We need the part that carries an animatronic head on its turning neck; 100 a year, indoors. Datum: the turn axis and the part's underside; y points back.

- Below: a plate on four M3 screws at x ±10.75, y ±10.25.
- Behind: the turn servo, which hangs in that plate. It fills x ±20, y 15 to 35, up to 24 mm above the underside.
- Inside: two 608 bearings (22 × 7 mm) with a 14 mm spacer between them, starting 0.2 mm up. An M5 screw clamps their inner rings from above.
- Nod axis: along x, 54 mm up. A cross 20.8 mm wide and 10 mm thick hangs there between two bronze bushes, 6.03 mm outside, with 1 mm flanges. Nod must end at ±26° against the cross's underside.
- The head's fork swings down to 13.3 mm below that axis.
- Two rods push on M3 ball studs at x ±14.5, y 29, 54 mm up, with up to 115 N each.
- A spring pulls up with 17 N on an M4 post at y 30.

Bearings and pivots need true bores in one stiff piece, so I mill it from 6061-T6 and ream the ears in line in a jig.

The bearing bore has two sizes. The upper 7 mm is 21.99 mm and grips one outer ring against a shoulder; below that it is 22.01 mm, and the other ring floats. Clamping the inner rings then can't load the balls. About 3 mm of wall stays beside the bore, and an 18 mm hole above gives access to the clamp screw.

Two 3 mm ears stand 23 mm apart, which leaves the cross 0.1 mm a side between the flanges. Each ear carries about 115 N on 3 × 6 mm, or 6 MPa. If both rods drive the nod forward against its stop, 8.2 mm from the axis, that grows to at most (2 × 115 × 29 / 8.2 + 2 × 115) / 2 = 520 N, or 29 MPa, still far below the 276 MPa at which 6061-T6 yields. The floor lies 16 mm under the nod axis, 2.7 mm clear of the fork.

Two cross holes at y ±4.5, 9.4 mm under the axis, take 3 mm stop pins that meet the cross at 26°. The ears run back to the rod studs, and a ledge 8 mm thick between them takes the M4 post.

The model, in FreeCAD:

```python
"""Yoke. Its underside lies at z = -120; x and y count from the turn axis."""

import math
import FreeCAD as App
import Part
from FreeCAD import Vector

SIDES = (1, -1)
X = Vector(1, 0, 0)
Z = Vector(0, 0, 1)
PITCH = {2: 0.4, 2.5: 0.45, 3: 0.5, 4: 0.7, 5: 0.8}


def peg(at, along, d, start, end):
    """A cylinder on the line through at, from start to end along it."""
    return Part.makeCylinder(d / 2, end - start, at + along * start, along)


def taper(at, along, d0, d1, start, end):
    return Part.makeCone(d0 / 2, d1 / 2, end - start, at + along * start, along)


def outline(corners):
    """A face in the YZ plane through corners (y, z), or (y, z, radius) where they are rounded."""
    points = [Vector(0, c[0], c[1]) for c in corners]
    bends = []
    for i, corner in enumerate(corners):
        p = points[i]
        if len(corner) == 2:
            bends.append((p,))
            continue
        radius = corner[2]
        back = (points[i - 1] - p).normalize()
        ahead = (points[(i + 1) % len(points)] - p).normalize()
        half = back.getAngle(ahead) / 2
        reach = radius / math.tan(half)
        inward = (back + ahead).normalize()
        bends.append((p + back * reach, p + inward * (radius / math.sin(half) - radius), p + ahead * reach))
    edges = []
    for i, bend in enumerate(bends):
        edges.append(Part.LineSegment(bends[i - 1][-1], bend[0]).toShape())
        if len(bend) == 3:
            edges.append(Part.Arc(*bend).toShape())
    return Part.Face(Part.Wire(edges))


def turned(profile):
    """A profile (radius, z) revolved about Z."""
    points = [Vector(r, 0, z) for r, z in profile]
    return Part.Face(Part.makePolygon(points + points[:1])).revolve(Vector(0, 0, 0), Z, 360)


def bored(bores):
    """What drill and tap take away."""
    out = []
    for kind, at, along, d, depth in bores:
        out.append(peg(at, along, d, 0, depth))
        if kind == "blind":
            core, end = d - PITCH[d], depth + 3 * PITCH[d]
            out += [peg(at, along, core, depth, end), taper(at, along, core, 0, end, end + 0.3 * core)]
    return out


HEAVY_D = 3
PIVOT = Vector(0, 0, -66)
EAR_IN = 11.5
EAR_OUT = 14.5
CROSS_T = 10
BUSH_D = 6
YOKE_HALF = 14
YOKE_LOW = -120
YOKE_FLOOR = -82
ANCHOR_Y = 29
BEARING_D = 22
BEARING_W = 7
SPACER_LONG = 14
SEAT_HOLE = 18
SEAT_LEAD = 0.4
STACK = 2 * BEARING_W + SPACER_LONG
FLOAT = 0.2
SEAT_D = BEARING_D - 0.01
SLIP_D = BEARING_D + 0.01
SEAT_DEEP = STACK + FLOAT
SPRING_LOW = Vector(0, 30, -49)
SPRING_POST_D, SPRING_POST_IN = 4, 8
NOD_STOP = 26
STOP_D = 3
STOP_Y = 4.5
STOP_Z = PIVOT.z - ((CROSS_T + STOP_D) / 2 + STOP_Y * math.sin(math.radians(NOD_STOP))) / math.cos(math.radians(NOD_STOP))
YOKE_BACK, YOKE_LEDGE = ANCHOR_Y + 5, YOKE_FLOOR - SPRING_POST_IN
YOKE_OUTLINE = [(-YOKE_HALF, YOKE_LOW), (YOKE_HALF, YOKE_LOW), (YOKE_HALF, YOKE_LEDGE, 7), (YOKE_BACK, YOKE_LEDGE, 1.5),
                (YOKE_BACK, -62.2, 4.5), (-7, -58.5, 6), (-YOKE_HALF, -84, 6)]
YOKE_SCREWS = [(s * 10.75, t * 10.25) for s in SIDES for t in SIDES]
# kind, at, along, d, depth; kind: ream, tap (through) or blind (tapped)
YOKE_BORES = ([("blind", Vector(x, y, YOKE_LOW), Z, 3, 6) for x, y in YOKE_SCREWS]
              + [("ream", PIVOT + X * EAR_OUT, X * -1, BUSH_D, 2 * EAR_OUT)]
              + [("tap", Vector(s * EAR_OUT, ANCHOR_Y, PIVOT.z), X * -s, HEAVY_D, EAR_OUT - EAR_IN) for s in SIDES]
              + [("ream", Vector(EAR_OUT, s * STOP_Y, STOP_Z), X * -1, STOP_D - 0.02, 2 * EAR_OUT) for s in SIDES]
              + [("tap", Vector(0, SPRING_LOW.y, YOKE_FLOOR), Z * -1, SPRING_POST_D, SPRING_POST_IN)])

part = outline(YOKE_OUTLINE).extrude(X * (2 * EAR_OUT)).translated(X * -EAR_OUT)
part = part.cut(Part.makeBox(2 * EAR_IN, 80, -YOKE_FLOOR, Vector(-EAR_IN, -40, YOKE_FLOOR)))
seat, slip, step = SEAT_D / 2, SLIP_D / 2, SEAT_DEEP - BEARING_W
part = part.cut(turned([(0, 0), (slip + SEAT_LEAD, 0), (slip, SEAT_LEAD), (slip, step), (seat, step), (seat, SEAT_DEEP),
                        (SEAT_HOLE / 2, SEAT_DEEP), (SEAT_HOLE / 2, 40), (0, 40)]).translated(Z * YOKE_LOW))
part = part.cut(bored(YOKE_BORES))

result = part.removeSplitter()
Part.show(result)
```
